Each fork of a pallet stacker is a box with two upright side walls. You design the wall: 1,200 a year, all alike.

x is from the cabinet's rear face, z from the floor, forks down.

- Behind is the carriage plate, x = 10 to 30, z = 82 to 470. You join its front face and may reach under its lower edge.
- An 8 mm deck joins you between z = 82 and 90. Pallets lie at z = 90, with their end at x = 105. A separate tip piece meets your end at x = 1,175, with its underside at z = 57, and reaches back between the two walls to x = 1,145.
- A fixed leg, 120 mm wide, stands between the fork's two walls up to x = 830. The fork is 180 mm wide and needs 10 mm of air beside the leg.
- The floor needs 20 mm, and the fork can settle by 5.
- One wall carries 3.43 kN at x = 705.

The 180 mm fork, less the leg and its air, leaves 20 mm for each wall. I cut each one in a single piece from 20 mm S355, blade and shank together, so there's no weld across the heel.

The blade is 64 mm deep, from z = 26 to 90. At the pallet's end the moment is 3.43 kN x 600 mm, and the wall alone sees 151 MPa. The heel's R30 fillet runs out at x = 105, the most radius that still lets the pallet lie flat.

The shank stands 45 mm in front of the plate. Alone it would see about 330 MPa, too near yield, so it's welded to the plate up to z = 464 and the two bend as one. Above z = 300 it tapers. A foot reaches under the plate's edge.

Beyond x = 850 the wall has little left to carry, so the underside rises to z = 57 to meet the tip piece, which also eases entry.

The model, in CadQuery:

```python
"""Fork side, lying flat: x is from the cabinet's rear face, y is the height above the floor, and the thickness runs along z."""

import cadquery as cq
from cadquery.selectors import NearestToPointSelector

FORK_L = 1220
FORK_LOW = 26
FORK_TOP = 90
FORK_SIDE_T, DECK_T = 20, 8
HEEL, HEEL_R = 75, 30  # 210 MPa in the heel's fillet at the rated load
TIP = HEEL + FORK_L
TIP_L = 120
NOSE_T = 25
LEG_END = 830
PLATE_X, PLATE_T, PLATE_TOP, SHANK_Z = 10, 20, 470, 300  # carriage

DECK_Z, DECK_X = FORK_TOP - DECK_T, PLATE_X + PLATE_T
NOSE_X, TIP_LOW = TIP - TIP_L, DECK_Z - NOSE_T

side = (
    cq.Workplane("XY")
    .polyline([
        (PLATE_X, FORK_LOW),
        (LEG_END + 20, FORK_LOW),
        (NOSE_X, TIP_LOW),
        (NOSE_X, FORK_TOP),
        (HEEL, FORK_TOP),
        (HEEL, SHANK_Z),
        (DECK_X + 5, PLATE_TOP - 6),
        (DECK_X, PLATE_TOP - 6),
        (DECK_X, DECK_Z),
        (PLATE_X, DECK_Z),
    ])
    .close()
    .extrude(FORK_SIDE_T)
    .edges(NearestToPointSelector((PLATE_X, FORK_LOW, FORK_SIDE_T / 2)))
    .fillet(10)
    .edges(NearestToPointSelector((HEEL, FORK_TOP, FORK_SIDE_T / 2)))
    .fillet(HEEL_R)
    .edges(NearestToPointSelector((HEEL, SHANK_Z, FORK_SIDE_T / 2)))
    .fillet(60)
)

result = side
```
